Design the back plate of a solder wire feeder. It ties motor, feeder body and wire spool together and hangs on a bracket. Datum: the point where the rollers nip the wire; x outward, z up.

Behind the plate is a 42 mm square motor at x = -6, z = 0, with a 22 mm pilot and M3 threads on a 31 mm square. In front is the feeder body, 57 mm wide, from z = -23 to 46, with M3 threads at (25, ±9.5) for screws from behind. The bracket, also behind, has slots for M3 at heights 35, 55.5 and 76, from x = -42 to -16 and from -10 to 25.

The spool (58 mm across, 55 mm long, 525 g) turns on a level spindle with an M5 thread in its end. It must clear a wire sensor that ends at z = 57. The sensor's lead, 2.5 mm thick, goes back through the plate at x = 0, z = 55.5. A hand may pull 20 N at 78 mm from the plate.

Half of the 800 a year are needed in mirror image.

Everything bolts flat against this part, so it is a laser-cut plate of 4 mm 6061 with no bends. Being flat, it also solves the mirror image: turned over, the same piece serves the other side.

It is as wide as the feeder body, 57 mm, and ends in a round arch about the spindle hole at z = 112. There the spool's rim is at 83 mm, 26 mm above the sensor, so the wire can swing in to the middle.

A window of 26 x 46 mm lets the sensor's lead through and leaves two legs 15.5 mm wide. The bracket's four M3 threads lie near their middle, at x = ±21, in the slot rows at 55.5 and 76 mm. The weakest section is through the upper pair: 20 x 78 for the hand and 5.15 x 28 for the spool make 1,704 N mm, which on 2 x 12.5 x 4²/6 = 66.7 mm³ gives 26 MPa, far below yield.

Only these four holes are tapped. The motor's pilot hole has 0.3 mm of play and the other screw holes are plain clearance holes.

The part in build123d (millimetres):

```python
"""Spool plate."""

from functools import cache
from build123d import *

REAR = (0, 1, 0)
CUT = Mode.SUBTRACT
PITCH = {3: 0.5, 4: 0.7, 5: 0.8, 6: 1, 8: 1.25}
CLEARANCE = {3: 3.4, 4: 4.5, 5: 5.5, 6: 6.6, 8: 9}
SMALL_HOLES = 31
SMALL_PILOT = 22
FEEDER_Z = 513
FEEDER_HALF = 28.5
FEEDER_LOW = -23
SPOOL_PLATE_T = 4
SPINDLE_Z = 112
BODY_SCREWS = [(25, -9.5), (25, 9.5)]
ROLLER_D = 12
BRACKET_Z = 568.5
BRACKET_ROWS = 20.5
ARCH_SCREW_X = 21


def outline(points, plane=Plane.XY, radius=0):
    """A face with these corners, rounded if a radius is given."""
    face = Face(Wire.make_polygon([plane.from_local_coords(p) for p in points]))
    return face.fillet_2d(radius, face.vertices()) if radius else face


def window(x0, x1, y0, y1, radius=0, plane=Plane.XY):
    return outline([(x0, y0), (x1, y0), (x1, y1), (x0, y1)], plane, radius)


def note_holes(piece, kind, size, points, along, depth, **more):
    """Keeps the piece as it was before its first hole, and the list of its holes, for the drilling programs."""
    if not hasattr(piece, "holes"):
        piece.holes, piece.blank = [], piece.part
    piece.holes += [dict(kind=kind, size=size, at=tuple(p), along=tuple(along), depth=depth, **more) for p in points]


def sink(points, along, profile):
    """Takes a body of revolution out at each point; its profile is (radius, depth) corners."""
    tool = Solid.revolve(outline([(0, 0), *profile, (0, profile[-1][1])], Plane.XZ), 360, Axis.Z)
    add([Plane(origin=p, z_dir=along).location * tool for p in points], mode=CUT)


def drilled(piece, d, points, along, depth, through=True):
    note_holes(piece, "drill", d, points, along, depth, through=through)
    sink(points, along, [(d / 2, 0), (d / 2, depth)])


def tapped(piece, m, points, along, depth, through=True):
    """A thread at its major diameter; a blind one is drilled three pitches deeper."""
    note_holes(piece, "tap", m, points, along, depth, through=through)
    core = (m - PITCH[m]) / 2
    sink(points, along, [(m / 2, 0), (m / 2, depth)] + ([] if through else [(core, depth), (core, depth + 3 * PITCH[m])]))


HOLES, BLANKS = {}, {}


def finished(piece):
    """The solid of a builder; its holes and its shape before drilling are kept under its id."""
    part = piece.part
    HOLES[id(part)], BLANKS[id(part)] = getattr(piece, "holes", []), getattr(piece, "blank", part)
    return part


def on(plane, points):
    return [tuple(plane.from_local_coords(p)) for p in points]


def square(pitch, x=0, y=0):
    return [(x + sx * pitch / 2, y + sy * pitch / 2) for sx in (-1, 1) for sy in (-1, 1)]


ARCH_SCREWS = [(k * ARCH_SCREW_X, BRACKET_Z - FEEDER_Z + dz) for k in (-1, 1) for dz in (0, BRACKET_ROWS)]


@cache
def make_spool_plate():
    """The back of the feeder, with the spool's spindle in its arch; turned over, it serves the other side.

    x and z count from the nip; y = 0 is the middle of the plate's thickness, 14 mm behind the nip.
    """
    face = Plane.XZ.offset(SPOOL_PLATE_T / 2)
    with BuildPart() as p:
        with BuildSketch(Plane.XZ):
            add(window(-FEEDER_HALF, FEEDER_HALF, FEEDER_LOW, SPINDLE_Z))
            with Locations((0, SPINDLE_Z)):
                Circle(FEEDER_HALF)
            with Locations((0, 73)):
                RectangleRounded(26, 46, 3, mode=CUT)
        extrude(amount=SPOOL_PLATE_T / 2, both=True)
        drilled(p, SMALL_PILOT + 0.3, on(face, [(-ROLLER_D / 2, 0)]), REAR, SPOOL_PLATE_T)
        drilled(p, CLEARANCE[3], on(face, square(SMALL_HOLES, -ROLLER_D / 2) + BODY_SCREWS), REAR, SPOOL_PLATE_T)
        drilled(p, CLEARANCE[5], on(face, [(0, SPINDLE_Z)]), REAR, SPOOL_PLATE_T)
        tapped(p, 3, on(face, ARCH_SCREWS), REAR, SPOOL_PLATE_T)
    return finished(p)


result = make_spool_plate()
```
